The belly of a cargo drone needs a cover that keeps rain and grit out of its frame and controls. Measure from the mast axis and the underside of a flat aluminium deck, which is level out to 1,054 mm radius and has twelve M5 threads at 1,024 mm. Frame parts hang 100 mm below it out to 575 mm radius, 90 mm at 625, 82 mm at 760, 60 mm at 860 and 12 mm at 975. Inside 354 mm radius there is no frame, but a tilting control ring comes down to 32 mm within 195 mm radius, to 33 mm at 278 mm and to 40 mm at 330 mm. A downward camera needs a 12 mm hole for its lead and three M4 screws on a 40 mm circle; it goes 190 mm off centre and should be shielded from knocks. The ground is 390 mm below the deck. The cover carries only its own weight, the camera and rotor wash, in sun and rain; twelve a year.

A 2.1 m shell with no structural load can be formed in one piece over a single tool. I use 8 mm ASA sheet, which stands sunlight without paint and thins to about 7.7 mm. In the well it is drawn further, to about 6.6 mm on average and less at the corners, which is still enough for a camera.

The shell is shallow, with its floor 100 mm down. That is too little under the frame, so inside 640 mm radius a boss of twelve sloping facets drops on to 153 mm. The facets also stiffen the flat. If they started at 620 mm, the sheet would clear the frame by only 1 mm at 619 mm radius. From 640 mm they leave 3 mm.

In the middle the sheet rises again into a round well, 572 mm across at the top and 52 mm below the deck. It passes under the tilting control ring and holds the camera well above the lip. A top at 42 mm would pass too close: the sheet's upper face would be 34.3 mm down, which leaves 1.3 mm under the ring at 278 mm radius. A formed sheet this wide can warp by more than that, and could then foul the controls. At 52 mm the upper face is 44.3 mm down. That leaves 11 mm there, and 8 mm over the heads of the camera's screws. All walls slope or flare, so the shell comes off its tool.

A flat brim takes twelve M5 screws. Round 5.5 mm holes wouldn't suit the sun: over 40 K the ASA grows or shrinks about 2.9 mm more than the aluminium deck at that radius, and such holes give 0.25 mm. So the brim has radial slots, 5.5 mm wide and 12 mm long, which give 3.5 mm each way, under 15 mm washers. The screws are 16 mm long: past a 1.2 mm washer and the sheet, 7.1 mm is left for the deck's thread. They go in with thread locker and only lightly tightened, so that the brim can slide. Two 6 mm drains sit at 395 mm radius, at the inner edge of the lowest ring.

The model, in CadQuery:

```python
"""Dish. Drawn hollow side down, as it lies on its tool."""

import math
import cadquery as cq

DISH_R, DISH_FLANGE, DISH_BLEND, DISH_CURL, DISH_BOLT_R, DISH_FLAT_R, DISH_DEPTH = 1050, 44, 25, 36, 1024, 680, 100
DISH_T = 7.7
DISH_SLOT_L = 12  # the brim slides on its screws as it warms and cools
FACET_R, FACET_SLOPES = 640, (17, 14)  # twelve facets, by turns steep and shallow
WELL_TOP_R = 286
WELL_R = 296
WELL_Z = -52
WELL_MOUTH_Z = -110
WELL_FLARE = 25
WELL_RIM = 28
WELL_ROOT = 12
WELL_LIP_Z, WELL_LIP = -153, 60
LEAD_HOLE, CAMERA_Y, DRAIN_D, DRAIN_R = 12, -190, 6, 395
CLEAR = {3: 3.4, 4: 4.5, 5: 5.5, 6: 6.6, 8: 9, 10: 11, 12: 13.5, 14: 15.5, 16: 17.5, 20: 22}


def tan(a):
    return math.tan(math.radians(a))


DISH_BOWL = ((DISH_R - DISH_FLANGE - DISH_FLAT_R) ** 2 + (DISH_DEPTH - DISH_T) ** 2) / (2 * (DISH_DEPTH - DISH_T))


def outline(points):
    """A closed outline through points (x, y), or (x, y, r) where the corner is rounded."""
    sketch = cq.Sketch().polygon([p[:2] for p in points + points[:1]])
    for x, y, r in (p for p in points if p[2:] > (0,)):
        sketch = sketch.reset().vertices(cq.selectors.NearestToPointSelector((x, y, 0))).fillet(r)
    return sketch.reset()


def well(inset):
    """The well, the flare round its mouth and the lip beyond, that far into the sheet."""
    lip_r = WELL_R + (WELL_MOUTH_Z - WELL_LIP_Z) / tan(WELL_FLARE)
    line = [cq.Vector(*p) for p in ((0, WELL_Z), (WELL_TOP_R, WELL_Z), (WELL_R, WELL_MOUTH_Z), (lip_r, WELL_LIP_Z), (FACET_R, WELL_LIP_Z))]
    ways = [(b - a).normalized() for a, b in zip(line, line[1:])]
    points = []
    for at, before, after, radius in zip(line, ways[:1] + ways, ways + ways[-1:], (0, WELL_ROOT + inset, WELL_RIM - inset, WELL_LIP - inset, 0)):
        middle = (before + after).normalized()
        shift = inset / middle.dot(after)
        points.append((at.x - middle.y * shift, at.y + middle.x * shift, radius))
    points += [(FACET_R, WELL_LIP_Z - DISH_DEPTH), (0, WELL_LIP_Z - DISH_DEPTH)]
    return (
        cq.Workplane("XZ")
        .placeSketch(outline(points))
        .revolve(360, (0, 0, 0), (0, 1, 0))
        .rotate((0, 0, 0), (0, 0, 1), -60)
    )


def facets(inset):
    """The twelve-sided boss on the dish's flat."""
    boss = cq.Workplane("XY", origin=(0, 0, inset - DISH_DEPTH)).circle(DISH_FLAT_R).extrude(-DISH_DEPTH)
    for k in range(12):
        facet = cq.Location((0, 0, 0), (0, 0, 1), 30 * k) * cq.Location((FACET_R, 0, -DISH_DEPTH), (0, 1, 0), -FACET_SLOPES[k % 2])
        below = (
            cq.Workplane(cq.Plane(facet))
            .workplane(offset=inset)
            .rect(2 * DISH_R, 2 * DISH_R)
            .extrude(-2 * DISH_DEPTH)
        )
        boss = boss.cut(below)
    return boss


def dish_body(inset, top):
    """All that lies above the dish's outside, or above a face that much further in, up to a height."""
    radius, flat, flange, curl = DISH_BOWL - inset, inset - DISH_DEPTH, inset - DISH_T, DISH_CURL - inset
    brim = DISH_R - math.sqrt(DISH_CURL**2 - (DISH_CURL - DISH_T) ** 2)
    end = (brim + math.sqrt(curl**2 - (curl + flange - top) ** 2), top)
    # the blend touches the bowl on the line between their centres
    blend = DISH_BLEND + inset
    drop = radius + flat - flange + blend
    reach = math.sqrt((radius + blend) ** 2 - drop**2)
    share = radius / (radius + blend)
    return (
        cq.Workplane("YZ")
        .moveTo(DISH_FLAT_R, flat)
        .radiusArc((DISH_FLAT_R + reach * share, flat + radius - drop * share), -radius)
        .radiusArc((DISH_FLAT_R + reach, flange), blend)
        .lineTo(brim, flange)
        .radiusArc(end, -curl)
        .lineTo(0, top)
        .lineTo(0, flat)
        .close()
        .revolve(360, (0, 0, 0), (0, 1, 0))
        .union(facets(inset))
        .cut(well(inset))
    )


outside, inside = dish_body(0, 0), dish_body(DISH_T, 10)

# each slot lies along the radius
slots = cq.Workplane("XY").polarArray(DISH_BOLT_R, 14, 360, 12).slot2D(DISH_SLOT_L, CLEAR[5]).extrude(-DISH_DEPTH)
drains = cq.Workplane("XY").polarArray(DRAIN_R, 240, 60, 2).circle(DRAIN_D / 2).extrude(-2 * DISH_DEPTH)
camera = cq.Workplane("XY", origin=(0, CAMERA_Y, 0))
lead_hole = camera.circle(LEAD_HOLE / 2).extrude(-2 * DISH_DEPTH)
camera_holes = (
    cq.Workplane("XY", origin=(0, CAMERA_Y, 0))
    .polarArray(20, 0, 360, 3)
    .circle(CLEAR[4] / 2)
    .extrude(-2 * DISH_DEPTH)
)

dish = outside.cut(inside).cut(slots).cut(drains).cut(lead_hole).cut(camera_holes)

result = dish.rotate((0, 0, 0), (1, 0, 0), 180)
```
